The robot arm has to bolt onto the lifting column and come off again on site without being opened. Design the piece between them; 300 a year.

Work from the column's axis. Below is a neck 118 square with M12 threads at (±42, ±42), a centring ring of 69.9 that stands up 3, and a 52 cable bore. The column under the neck is 160 square. Above is the arm's foot, 204 square with its corners cut by 19. It has a 140 recess 72 deep, M8 threads at (±93, ±50) and (±50, ±93), and a hole for an 8 mm dowel at (60, 60). The arm can tilt the joint with 1,100 N m at its peak, and it must go back on in the same position.

The M8 circle lies outside the column and the M12 one inside the arm's recess, so a plate can be screwed down from above first and then take the arm from below. The M8 holes stand 13 off the column, enough for a straight driver.

The plate repeats the foot's outline and is 12 thick. A ring of 139.9, standing up 5, centres the arm in its recess. The 70 bore drops over the neck's ring and lets the cables through. A reamed hole at (60, 60) holds the dowel that fixes the angle.

At 1,100 N m, opposite pairs of screws 186 apart pull 5.9 kN. On the side that is pulled up, the plate hangs on the M12 screws, at a lever of 51. Less their two holes, and without the ring's help, the section there is 177 x 12 and sees about 71 MPa, a fifth of what S355 yields at. I use S355 because aluminium would flex three times as much, and that shows at the end of a long arm. The blank is laser-cut; both faces, ring, bore and holes are milled, and it is painted round the edge and on the underside outside the neck. Top face, ring, bore, holes and the neck's seat are masked: a coat of 0.06 would more than fill the 0.05 of play on each side of ring and bore, and would settle under the screws.

The model, in build123d:

```python
"""Adapter plate."""

from collections import namedtuple
from math import acos, sin, tan
from build123d import *

ADAPTER = 204
ADAPTER_CUT = 19
ADAPTER_T = 12
PILOT_D = 70
NECK_BOLT = 42
PILOT_PLAY = 0.1
FOOT_PILOT_H, FOOT_ROOM, FOOT_BOLT, FOOT_DOWEL = 5, 140, (93, 50), (60, 60)  # the bolts stand 13 off the column, for socket and driver
PIN_PRESS = 0.02  # a hole that holds an m6 pin is reamed so much under size
CLEAR = {3: 3.4, 4: 4.5, 5: 5.5, 6: 6.6, 8: 9, 10: 11, 12: 13.5}
COUNTERBORE = {3: 6, 4: 8, 5: 10, 6: 11, 8: 15, 10: 18, 12: 20}
UP = (0, 0, 1)
DOWN = (0, 0, -1)


def segments(points):
    """Lines (a, b) and arcs (a, b, centre) round corners (u, v) or (u, v, k): k > 0 is a radius, k < 0 a chamfer."""
    corners = []
    for before, here, after in zip([points[-1], *points], points, [*points[1:], points[0]]):
        p, k = Vector(*here[:2]), here[2] if len(here) > 2 else 0
        if not k:
            corners.append((p, p, None))
            continue
        u, v = (Vector(*before[:2]) - p).normalized(), (Vector(*after[:2]) - p).normalized()
        half = acos(u.dot(v)) / 2
        leg = k / tan(half) if k > 0 else -k
        corners.append((p + u * leg, p + v * leg, p + (u + v).normalized() * (k / sin(half)) if k > 0 else None))
    chain = []
    for (a, b, centre), (following, _, _) in zip(corners, [*corners[1:], corners[0]]):
        chain += [(a, b) if centre is None else (a, b, centre), (b, following)]
    return [s for s in chain if (s[1] - s[0]).length > 1e-6]


def outline(points, plane=Plane.XY):
    edges = []
    for a, b, *centre in segments(points):
        if centre:
            middle = centre[0] + ((a + b) / 2 - centre[0]).normalized() * (a - centre[0]).length
        edges.append(Edge.make_three_point_arc(a, middle, b) if centre else Edge.make_line(a, b))
    return plane * Face(Wire(edges))


def spun(profile, plane=Plane.XY):
    """A profile of (radius, height) turned about the plane's z."""
    return Solid.revolve(outline(profile, Plane.XZ), 360, Axis.Z).moved(plane.location)


def oblong(x0, y0, x1, y1, k=0):
    return [(x0, y0, k), (x1, y0, k), (x1, y1, k), (x0, y1, k)]


def centred(width, height, k=0, x=0, y=0):
    return oblong(x - width / 2, y - height / 2, x + width / 2, y + height / 2, k)


def corners(x, y=None):
    return [(a * x, b * (y or x)) for a, b in ((1, 1), (-1, 1), (-1, -1), (1, -1))]


def downward(z):
    return Plane((0, 0, z), x_dir=(1, 0, 0), z_dir=UP)


def upward(z):
    """Holes that are drilled from below; the points keep their x and y."""
    return Plane((0, 0, z), x_dir=(1, 0, 0), z_dir=DOWN)


Bore = namedtuple("Bore", "at way kind d depth through head sink pitch")


def bores(kind, d, depth, plane, points, through=False, head=0, sink=0, pitch=0):
    """Holes that enter the plane against its normal."""
    flip = -1 if plane.z_dir.Z < -0.999 else 1
    return [Bore(plane.from_local_coords((u, flip * v, 0)), -plane.z_dir, kind, d, depth, through, head, sink, pitch) for u, v in points]


def clearance(m, depth, plane, points, sink=0):
    return bores("drill", CLEAR[m], depth, plane, points, True, COUNTERBORE[m] if sink else 0, sink)


def pilot_depth(b):
    """How deep the drill's full diameter goes."""
    return b.depth + (0 if b.through else {"tap": 2 * b.pitch, "ream": 1, "drill": 0}[b.kind])


def pilot_d(b):
    return round(b.d - {"tap": b.pitch, "ream": 0.2, "drill": 0}[b.kind] + 0.001, 1)


def cutter(b):
    r, core, deep = b.d / 2, pilot_d(b) / 2, pilot_depth(b)
    mouth = [(b.head / 2, 0.5), (b.head / 2, -b.sink), (r, -b.sink)] if b.sink else [(b.head / 2, 0.5), (b.head / 2, 0), (r, r - b.head / 2)] if b.head else [(r, 0.5)]
    floor = [(r, -b.depth - 0.5), (0, -b.depth - 0.5)] if b.through else [(r, -b.depth), *([(core, -b.depth), (core, -deep)] if deep > b.depth else []), (0, -deep - 0.3 * 2 * core)]
    return spun([(0, 0.5), *mouth, *floor], Plane(b.at, z_dir=-b.way))


def finished(builder, holes=(), **sizes):
    """Drills the holes, and hands them on with the piece, with whatever sizes the machinist needs."""
    if holes:
        add([cutter(b) for b in holes], mode=Mode.SUBTRACT)
    piece = builder.part
    piece.sizes = dict(sizes, holes=list(holes))
    return piece


FOOT_BOLTS = corners(*FOOT_BOLT) + corners(*FOOT_BOLT[::-1])
NECK_BOLTS = clearance(12, ADAPTER_T + FOOT_PILOT_H, downward(ADAPTER_T + FOOT_PILOT_H), corners(NECK_BOLT))
FOOT_HOLES = clearance(8, ADAPTER_T, upward(0), FOOT_BOLTS, 6)  # the whole arm is bolted on from below, beside the column
FOOT_SHAPE = centred(ADAPTER, ADAPTER, -ADAPTER_CUT)


def make_adapter_plate():
    top, pilot = downward(ADAPTER_T), (FOOT_ROOM - PILOT_PLAY) / 2
    with BuildPart() as adapter:
        extrude(outline(FOOT_SHAPE), ADAPTER_T, dir=UP)
        add(spun([(0, 0), (pilot, 0), (pilot, FOOT_PILOT_H, -1), (0, FOOT_PILOT_H)], top))  # it centres the arm's foot
        Hole(PILOT_D / 2)
        return finished(adapter, NECK_BOLTS + FOOT_HOLES + bores("ream", 8 - PIN_PRESS, ADAPTER_T, top, [FOOT_DOWEL], True), thickness=ADAPTER_T + FOOT_PILOT_H)


result = make_adapter_plate()
```
